At each end of a tilt shaft this part holds a camera and the head's shells; we need 240 a year, half for each end. Take the shaft's axis as datum, forwards and up.

The shaft's end has an 11.97 mm pilot 5 mm long, three M4 threads on a 21 mm circle with one straight above the axis, and a 4 mm dowel 10.5 mm below it that stands out 5 mm. The camera has M4 threads in its flank at 100 mm ahead, 20 up and down, and at 50 mm ahead on the axis. The shells are held by M4 screws at 46 and 99 mm ahead, 48 up and down. The shells' inside is about 60 mm above and below the axis at the front.

A push on the head can put 16 N m round the shaft. The camera weighs up to 0.34 kg and has to keep its aim. The head is sealed.

Aim depends on how the plate sits on the shaft, so I keep centring and clocking apart. A 12 mm hole fits the pilot and centres the plate. The dowel sits in a slot 5 × 4.02 mm that points at the pilot, so it fixes only the angle and can't fight the pilot. If the dowel took all 16 N m, it would see 16 / 0.0105 = 1,520 N. It meets the slot's straight side only along a line 5 mm long, where that is about 1,700 MPa by Hertz, and it would dent the plate, which yields at 276 MPa. So the screws have to hold the push by friction. Three M4 screws tightened to 2.5 kN each give 3 × 2,500 × 0.15 × 0.0105 = 12 N m at each end, and the two ends share the 16 N m.

I take 6 mm 6061-T6. It holds the dowel's full length and gives M4 threads 6 mm of depth for the shells' screws. The outline is laser cut. The holes are drilled, and the 12 mm one is then reamed to H7, as a drill can leave it 0.1 mm wide and the plate would shift on the pilot. The slot is milled because a laser edge isn't close enough for it.

The plate is 110 mm high at the front and tapers to 30 mm behind the shaft. A window of 32 × 72 mm between the camera's screws saves about 36 g. Every hole goes straight through, so one part serves both ends.

CAD program (build123d, mm):

```python
"""Camera carrier. The origin is on the shaft's axis; -X is forwards and +Y is up."""

import math
from build123d import *

CARRIER_T = 6
CARRIER_PILOT = 12
CARRIER_PCD = 21
CARRIER_DOWEL_D = 4
CARRIER_DOWEL_SLOT = (5, CARRIER_DOWEL_D + 0.02)  # it points at the pilot, so the dowel only clocks the carrier
CARRIER_SHELL_SCREWS = [(y, z) for z in (-48, 48) for y in (-99, -46)]
CAMERA_SCREWS = [(-100, -20), (-100, 20), (-50, 0)]
CLEAR = {2.5: 2.9, 3: 3.4, 4: 4.5, 5: 5.5, 6: 6.6, 8: 9}
UP = (0, 0, 1)


def polar(r, degrees):
    return r * math.cos(math.radians(degrees)), r * math.sin(math.radians(degrees))


def pcd(d, count, start=0):
    return [polar(d / 2, start + 360 * k / count) for k in range(count)]


def on_z(points, z):
    return [(x, y, z) for x, y in points]


def bosses(spots, way, d, length, mode=Mode.ADD):
    with Locations(*[Plane(spot, z_dir=way) for spot in spots]):
        Cylinder(d / 2, length, align=(Align.CENTER, Align.CENTER, Align.MIN), mode=mode)


def holes(spots, way, d, depth):
    bosses(spots, way, d, depth, Mode.SUBTRACT)


with BuildPart() as carrier:
    with BuildSketch() as outline:
        Polygon((-110, -55), (-36, -55), (19, -15), (19, 15), (-36, 55), (-110, 55), align=None)
        fillet(outline.vertices(), 7)
        with Locations((-75, 0)):
            RectangleRounded(32, 72, 8, mode=Mode.SUBTRACT)
        with Locations((0, -CARRIER_PCD / 2)):
            SlotOverall(*CARRIER_DOWEL_SLOT, rotation=90, mode=Mode.SUBTRACT)
    extrude(amount=CARRIER_T)
    for d, spots in ((CARRIER_PILOT, [(0, 0)]), (CLEAR[4], pcd(CARRIER_PCD, 3, 90)), (4, CARRIER_SHELL_SCREWS), (CLEAR[4], CAMERA_SCREWS)):
        holes(on_z(spots, 0), UP, d, CARRIER_T)

result = carrier.part
```
